At the root of each drone arm, two half clamps hold a round tube between two decks. Design the lower half. Datum: the tube's axis.

- Tube: 70 mm outside diameter, thin-walled, must not turn or slide
- Deck below: its top face lies 45 mm under the axis, with 5.5 mm holes 21 mm either side of it
- Upper half: M5 screws come down through it, 44 mm either side of the axis, and reach 10.5 mm below the axis
- Load: at full lift the tube presses down with 2.9 kN at the inner clamp, or pulls up with 3.2 kN at the outer one, shared with the upper half
- Vibration from a two-stroke engine; spray and wash water
- 720 needed a year

The half must squeeze a thin tube evenly and pass about 3 kN to a deck. I mill it from 6061-T6, 14 mm thick, with outline and bore cut from one side.

The bore has the tube's own 35 mm radius, and the parting face lies 0.5 mm below the axis, so that the screws close on the tube before the halves meet. The flight load presses on the tube with 2,900 / (70 × 14) = 3 MPa. The screws press harder: tightened to 3.5 N m, each pulls about 3,500 / (0.2 × 5) = 3,500 N, and the two add 7,000 / (70 × 14) = 7 MPa.

The lugs are 19 mm deep and tapped M5 right through; the screws engage over 10 mm, two diameters. A 54 mm wide pad lies flat on the deck, with two M5 threads 9 mm deep from below. Their drill points stop about 3.5 mm short of the bore. Inside corners are R5.5, for a stout cutter.

The model, in build123d:

```python
"""Root saddle."""

import math
from build123d import *

PITCH = {3: 0.5, 4: 0.7, 5: 0.8, 6: 1.0}
INSIDE_R, OUTSIDE_R = 5.5, 3  # corners of the milled clamps
ARM_D = 70
SPLIT = 0.5  # each half of a clamp stands this far off the arm's axis
RING_R = 41
ROOT_W, ROOT_H, ROOT_T, ROOT_LUG, ROOT_BOLT = 100, 45, 14, 19, 44
ROOT_PAD_W = 54
ROOT_SCREW = 21
ROOT_TAP = 9
SIDES = (1, -1)


def cos(degrees):
    return math.cos(math.radians(degrees))


def sin(degrees):
    return math.sin(math.radians(degrees))


def polar(r, degrees, z=0):
    return Vector(r * cos(degrees), r * sin(degrees), z)


def facing(origin, z, x=None):
    """A place whose own z points the given way."""
    return Location(Plane(origin=origin, z_dir=z, x_dir=x))


def half_section(*points):
    """An (r, z) outline, to be revolved about z."""
    with BuildSketch(Plane.XZ) as section:
        with BuildLine():
            Polyline(*points, close=True)
        make_face()
    return section.sketch


def hollow_corners(sketch):
    """The corners of an outline that a cutter can't reach."""
    face = sketch.faces()[0]
    inside = lambda v: sum(face.is_inside(Vector(v) + polar(0.3, a + 7)) for a in range(0, 360, 15))
    return [v for v in face.outer_wire().vertices() if inside(v) > 12]


def mirrored(*points):
    """A closed outline from its right half."""
    return [*points, *((-x, y) for x, y in reversed(points))]


def cutter(d, depth, lead=0):
    """A hole from z = 0 down, with a lead-in."""
    mouth = [(d / 2, -lead), (d / 2 + lead, 0)] if lead else [(d / 2, 0)]
    with BuildPart() as hole:
        revolve(half_section((0, 0), (0, -depth), (d / 2, -depth), *mouth))
    return hole.part


def drilled(d, depth):
    """A blind hole from z = 0 down, with the drill's point."""
    with BuildPart() as hole:
        revolve(half_section((0, 0), (0, -depth - 0.3 * d), (d / 2, -depth), (d / 2, 0)))
    return hole.part


def tap_depths(d, length):
    """Tap drill and its full depth for a blind thread."""
    return d - PITCH[d], length + 3 * PITCH[d]


def blind_thread(d, length):
    """A blind tapped hole from z = 0 down, with the drill's run-out and point."""
    core, deep = tap_depths(d, length)
    with BuildPart() as hole:
        add(drilled(core, deep))
        add(cutter(d, length))
    return hole.part


def root_half(side):
    """Half of the clamp at an arm's root, with a pad that is screwed to the upper (1) or lower (-1) deck."""
    with BuildPart() as half:
        add(half_clamp(ROOT_T, ROOT_W / 2, ROOT_LUG, side, [(ROOT_PAD_W / 2, z) for z in sorted((0, side * ROOT_H))]))
        with Locations(*[facing((0, s * ROOT_SCREW, side * ROOT_H), (0, 0, side)) for s in SIDES]):
            add(blind_thread(5, ROOT_TAP), mode=Mode.SUBTRACT)
    return half.part


def half_clamp(thickness, half_width, lug, side, outline=()):
    """Half a ring with two lugs, above (1) or below (-1) the arm, with a further outline joined to it."""
    with BuildPart() as clamp:
        with BuildSketch(Plane.YZ) as section:
            Circle(RING_R)
            Rectangle(2 * half_width, 2 * (SPLIT + lug))
            if outline:
                Polygon(*mirrored(*outline), align=None)
            with Locations((0, side * (SPLIT + 100))):
                Rectangle(300, 200, mode=Mode.INTERSECT)
            hollow = [Vector(v) for v in hollow_corners(section.sketch_local)]
            fillet([v for v in section.vertices() if abs(v.Y) > 2 * SPLIT and Vector(v) not in hollow], OUTSIDE_R - 1)
            fillet(hollow_corners(section.sketch_local), INSIDE_R)
            Circle(ARM_D / 2, mode=Mode.SUBTRACT)
        extrude(amount=thickness / 2, both=True)
    return clamp.part


with BuildPart() as saddle:
    add(root_half(-1))
    with Locations(*[(0, s * ROOT_BOLT) for s in SIDES]):
        Hole(5 / 2)

result = saddle.part
```
